- Turns a robot's head (about 1.7 kg) from side to side. z = 0 is the plate that the bearing housing stands on.
- Two bearings 30 × 42 × 7, at z = -2.5 to 4.5 and 27 to 34; inner rings 34.2 outside.
- Below: a gear with a 15.95 spigot, 2 long, and four M3 screws on a 23 circle. Tightening it must not pinch the bearings.
- Above: a yoke whose underside lies at z = 61, with M3 screws at (±7, ±11) and 3 mm dowels at (0, ±12.5).
- Two cables, 2.5 and 3 mm, pass up the middle and twist by ±60°.
- End stops: pins in the housing at radius 25.5. This part needs a 5 mm pin at z = 40, facing front, to meet them.
- Drive torque: 3 N m at most.
- Required: 300 a year.

The load is light: 3 N m on a 30 mm shaft is nothing. Room for cables and screws sets the sizes, so I turn it from 6061.

The bore is 16. It passes both cables with room to twist, and its mouth centres the gear's spigot. Between bore and bearing seat a 7 mm wall remains, and the gear's M3 threads sit in its middle.

The 30.005 seat is a light press in the bearings. Above z = 34 the shaft grows to 34, which stops the upper inner ring without touching the outer one, and gives the yoke a broad face. The lower end stands at z = -2.7, 0.2 beyond the bearing, so the gear tightens against the shaft and not the ring.

The stop pin's hole is radial. The wall there is 9, and the pin goes in 8, so it can't touch the cables. At the stop it takes 3 / 0.0255 = 118 N.

CAD program (build123d, mm):

```python
"""Yaw shaft."""

import math
from build123d import *

Y = Vector(0, 1, 0)
Z = Vector(0, 0, 1)
SIDES = (1, -1)
RIM_Z = 30
FORMED_WALL = 3
CHASSIS_Z = RIM_Z + FORMED_WALL
CHASSIS_T = 4
CHASSIS_TOP = CHASSIS_Z + CHASSIS_T
POST_L = 128
DECK_T = 4
DECK_Z = CHASSIS_TOP + POST_L
DECK_TOP = DECK_Z + DECK_T


def grid(dx, dy, x=0, y=0):
    """The corners of a rectangle, or the two ends of a line."""
    return sorted({(x + i * dx / 2, y + j * dy / 2) for i in SIDES for j in SIDES})


def polar(r, angle):
    return (r * math.cos(math.radians(angle)), r * math.sin(math.radians(angle)))


def bolt_circle(d):
    return [polar(d / 2, 45 + 90 * k) for k in range(4)]


COLUMN_L = 830
FOOT_T = 6
CAPITAL_T = 6
COLUMN_Z = DECK_TOP + FOOT_T
BEAM_Z = COLUMN_Z + COLUMN_L + CAPITAL_T
BEAM_T = 4
SPIGOT_H = 2.5
LEAD_IN = 0.5
PRESS = 0.01
HUB_HOLES = grid(14, 22)
HUB_D = 34
HUB_THREAD = 7
HUB_DOWELS = grid(0, 25)
HUB_DOWEL = (3, 8)
YAW_PIN = (5, 18, 9)
PIN_PRESS = 0.03
YAW_HOUSING = (60, 34, 46, 42, 39, 54)
LINK_T = 3
YOKE_REACH = 36
PITCH_Z = 1188
NECK_RISE = 70
NECK_PLATE_T = 3
NECK_TOP = BEAM_Z + BEAM_T + NECK_RISE + NECK_PLATE_T
YAW_SHAFT_D = 30
YAW_BORE = 16
YAW_GEAR_HOLES = bolt_circle(23)
YAW_SHAFT_TOP, YAW_SHAFT_END = PITCH_Z - YOKE_REACH - LINK_T - NECK_TOP, -SPIGOT_H - 0.2  # end float, so that the bearings are never pinched
YAW_PIN_Z = 40
PITCHES = {2.5: 0.45, 3: 0.5, 4: 0.7, 5: 0.8, 6: 1, 8: 1.25}
CUT = Mode.SUBTRACT


def at_z(z, points):
    return [Vector(x, y, z) for x, y in points]


def pegs(points, way, d, length):
    return [Solid.make_cylinder(d / 2, length, Plane(point, z_dir=way)) for point in points]


def drill(points, way, d, depth):
    add(pegs(points, way, d, depth), mode=CUT)


def drill_blind(points, way, d, depth):
    """Holes that end in a 118 degree point."""
    drill(points, way, d, depth)
    add([Solid.make_cone(d / 2, 0, 0.3 * d, Plane(Vector(point) + way * depth, z_dir=way)) for point in points], mode=CUT)


def tap_blind(points, way, d, depth):
    drill_blind(points, way, d - PITCHES[d], depth + 3 * PITCHES[d])
    drill(points, way, d, depth)


def ream_blind(points, way, d, depth):
    drill_blind(points, way, d - 0.2, depth + 1)
    drill(points, way, d, depth + 0.8)


def outline(corners):
    """A face through corners (x, y) or (x, y, radius)."""
    spots, ends, edges = [Vector(*c[:2]) for c in corners], [], []
    for k, corner in enumerate(corners):
        here = spots[k]
        back, on = (spots[k - 1] - here).normalized(), (spots[(k + 1) % len(spots)] - here).normalized()
        half, r = math.acos(max(back.dot(on), -1)) / 2, corner[2] if len(corner) > 2 else 0
        middle = here + (back + on).normalized() * (r / math.sin(half) - r) if r else None
        if back.dot(on) > -1 + 1e-9:
            ends.append((here + back * (r / math.tan(half)), middle, here + on * (r / math.tan(half))))
    for k, (start, middle, end) in enumerate(ends):
        edges.append(Edge.make_line(ends[k - 1][2], start))
        if middle is not None:
            edges.append(Edge.make_three_point_arc(start, middle, end))
    face = Face(Wire(edges))
    return face if face.normal_at().Z > 0 else -face


def turn_profile(profile):
    """Revolves corners (diameter, z) about the z axis."""
    revolve(Plane.XZ * outline([(d / 2, *rest) for d, *rest in profile]), Axis.Z)


def shaft_end(d, z, inward):
    """Two corners that chamfer a round end, from the face to the flank."""
    return [(d - 2 * LEAD_IN, z), (d, z + inward * LEAD_IN)]


def bore_mouth(d, z, inward):
    return [(d + 2 * LEAD_IN, z), (d, z + inward * LEAD_IN)]


YAW_SHAFT_OUTSIDE = [*shaft_end(YAW_SHAFT_D + PRESS / 2, YAW_SHAFT_END, 1), (YAW_SHAFT_D + PRESS / 2, YAW_HOUSING[1]),
                     *shaft_end(HUB_D, YAW_HOUSING[1], 1), *shaft_end(HUB_D, YAW_SHAFT_TOP, -1)[::-1]]

with BuildPart() as part:
    turn_profile(YAW_SHAFT_OUTSIDE + bore_mouth(YAW_BORE, YAW_SHAFT_TOP, -1) + bore_mouth(YAW_BORE, YAW_SHAFT_END, 1)[::-1])
    tap_blind(at_z(YAW_SHAFT_TOP, HUB_HOLES), -Z, 3, HUB_THREAD)
    ream_blind(at_z(YAW_SHAFT_TOP, HUB_DOWELS), -Z, HUB_DOWEL[0] - PRESS, HUB_DOWEL[1] - LINK_T)
    tap_blind(at_z(YAW_SHAFT_END, YAW_GEAR_HOLES), Z, 3, HUB_THREAD)
    drill([(0, 0, YAW_PIN_Z)], -Y, YAW_PIN[0] - PIN_PRESS, HUB_D / 2)

result = part.part
```
